An inert display fitting on a vehicle's side needs something that looks like a hose connector. It must never carry air or liquid.

All lengths are from the seat at the bottom of the fitting's recess.

- The recess is 13.5 mm across. It is cut 26 degrees off square to the fitting's face, so the seat is only part of a circle: it ends 1.1 mm to one side of the axis, and beyond that the face falls away.
- Below the seat is a blind hole, 6.4 mm across and 8.5 mm deep.
- The connector should stand well clear of the recess, by eye about as a small air connector does.
- It may not have a passage through it.
- Visitors may knock its tip with 20 N.
- The fitting is painted nylon. The piece stays in place for good.
- One a year.

A solid bar meets the main demand: there is no bore, so nothing can flow. I turn it from aluminium, which gives a bright metal finish beside the painted nylon.

The spigot is 6 mm across and 8 mm long. It leaves 0.2 mm all round and 0.5 mm at the bottom for glue. The collar is 11 mm across, which clears the recess by 1.25 mm a side. About two fifths of its underside sits on the seat. On the open side there is a gap of up to 3.2 mm under it, and the hole's wall starts 2.1 mm below the seat, so the spigot is held over 5.9 mm there.

From there the piece steps down to 9 mm and then 7 mm, with short tapers between, to suggest a push-on connector. It ends 20 mm above the seat. A 20 N knock at the tip, toward the open side, bends the spigot with 20 × 22.1 = 442 N mm, or about 21 MPa, so the metal is not the weak point.

CAD program (build123d, mm):

```python
"""Nipple."""

from build123d import *

NIPPLE_D = 11
NIPPLE_LENGTH = 20
NIPPLE_SPIGOT = (6, 8)


def section(*points):
    """Half the section of a round piece: (radius, height) about z."""
    with BuildSketch(Plane.XZ) as half:
        Polygon(*points, align=None)
    return half.sketch


spigot, collar, end = NIPPLE_SPIGOT[0] / 2, NIPPLE_D / 2, NIPPLE_LENGTH
with BuildPart() as nipple:
    revolve(section((0, -NIPPLE_SPIGOT[1]), (spigot, -NIPPLE_SPIGOT[1]), (spigot, 0), (collar, 0), (collar, 7), (collar - 1, 8), (collar - 1, 13),
                    (collar - 2, 14), (collar - 2, end - 0.5), (collar - 2.5, end), (0, end)), Axis.Z)

result = nipple.part
```
